Design the piston of a single-acting air gripper. Datum is its rear face. It moves 10 mm in a 20 mm bore under 0.7 MPa on its front, 185 N, but a rod carries it, so only its seal should touch the bore.

It holds a lip seal, 20 × 15 × 2.5, which must stay behind an air inlet at 11.7 mm; a brittle ring magnet, 18 × 15 × 2.5, as far forward as possible; and a snap-on soft bumper with a 10.5 mm bore, 2 mm thick plus 0.5 mm nubs, on the front. The rod's 7.95 mm tail rests 12.5 mm from the datum, pulled up by an M4 × 8 bolt from behind, 6 mm of which enters the rod. Anaerobic compound fixes the tail in its socket and seals it against the air. A spring, 13 mm outside, pushes at 10.5 mm. A shoulder stands at 16 mm. 3,000 a year.

Everything here is round and coaxial, so I turn it from 6061 bar in two chuckings and hard anodise it. At 19.7 mm it stays 0.15 mm clear of the bore when centred.

A 13.4 mm pocket, 10.5 mm deep, takes the spring, and the bolt's head stands inside the coils. That saves length. The 2 mm floor lies between bolt head and rod, whose socket is 2.9 mm deep. Under the seal groove 0.8 mm of wall remains, and 0.7 × 7.5 / 0.8 = 6.6 MPa is little.

The magnet's seat is 14.8 mm, 0.2 mm under the ring's bore, so the warm aluminium can't stretch it; the ring is held by its flat face. It lies 0.1 mm below the front, where the bumper covers its edge. The bumper snaps over a hub with an 11.1 mm lip and a 10.5 mm neck.

CAD program (CadQuery, mm):

```python
"""Piston."""

from math import radians, tan
import cadquery as cq

EDGE = 0.3  # broken edges and lead-ins
SEAL_LEAD = 30  # angle to the axis of the hub's lead-in, which the bumper passes
GUIDE_D = 8
NECK_W = 1.1
HUB_H = 1.9
HUB_LIP = 0.3
BUMPER_BORE = 10.5
PISTON_D, PISTON_L = 19.7, 13.5
SEAL_GROOVE_D, SEAL_GROOVE_Z, SEAL_GROOVE_W = 15, 6.2, 3
MAGNET_BORE = 15
MAGNET_T = 2.5
MAGNET_PLAY, MAGNET_SINK = 0.2, 0.1  # it is glued to its shoulder, clear of the seat, and the bumper's rim shuts it in
MAGNET_Z = PISTON_L - MAGNET_SINK - MAGNET_T
POCKET_D, PISTON_POCKET, PISTON_FLOOR = 13.4, 10.5, 2
PISTON_HOLE_D = 4.5


def turned(*outline):
    """A half section (radius, z), revolved about Z."""
    return cq.Workplane("XZ").polyline(outline).close().revolve(360, (0, 0), (0, 1))


def ring_groove(d, z, width):
    """Cutter for a groove of floor diameter d in an outer face."""
    return turned((d / 2, z), (d, z), (d, z + width), (d / 2, z + width))


def hub_outline(neck_d, z):
    """Corners (radius, z) of the hub for a bumper, from its top to its foot at z, without the neck."""
    lip = neck_d / 2 + HUB_LIP
    return [(lip - HUB_LIP, z + HUB_H), (lip, z + HUB_H - HUB_LIP / tan(radians(SEAL_LEAD))), (lip, z)]


def piston_outline():
    """Corners (radius, z) of the piston, from its hub to the rear face, without the grooves."""
    seat = (MAGNET_BORE - MAGNET_PLAY) / 2
    return [*hub_outline(BUMPER_BORE, PISTON_L), (seat - EDGE, PISTON_L), (seat, PISTON_L - EDGE), (seat, MAGNET_Z),
            (PISTON_D / 2 - EDGE, MAGNET_Z), (PISTON_D / 2, MAGNET_Z - EDGE), (PISTON_D / 2, EDGE), (PISTON_D / 2 - EDGE, 0)]


top = PISTON_L + HUB_H
piston = (
    turned((0, top), *piston_outline(), (0, 0))
    .cut(ring_groove(SEAL_GROOVE_D, SEAL_GROOVE_Z, SEAL_GROOVE_W))
    .cut(ring_groove(BUMPER_BORE, PISTON_L, NECK_W))
)
piston = (
    piston.faces("<Z").workplane(origin=(0, 0, 0))
    .hole(POCKET_D, PISTON_POCKET)
    .faces("<Z").edges(cq.selectors.RadiusNthSelector(0)).chamfer(EDGE)
)
piston = (
    piston.faces(">Z").workplane(origin=(0, 0, top))
    .cboreHole(PISTON_HOLE_D, GUIDE_D, top - PISTON_POCKET - PISTON_FLOOR)
    .faces(">Z").edges(cq.selectors.RadiusNthSelector(0)).chamfer(EDGE)
)

result = piston
```
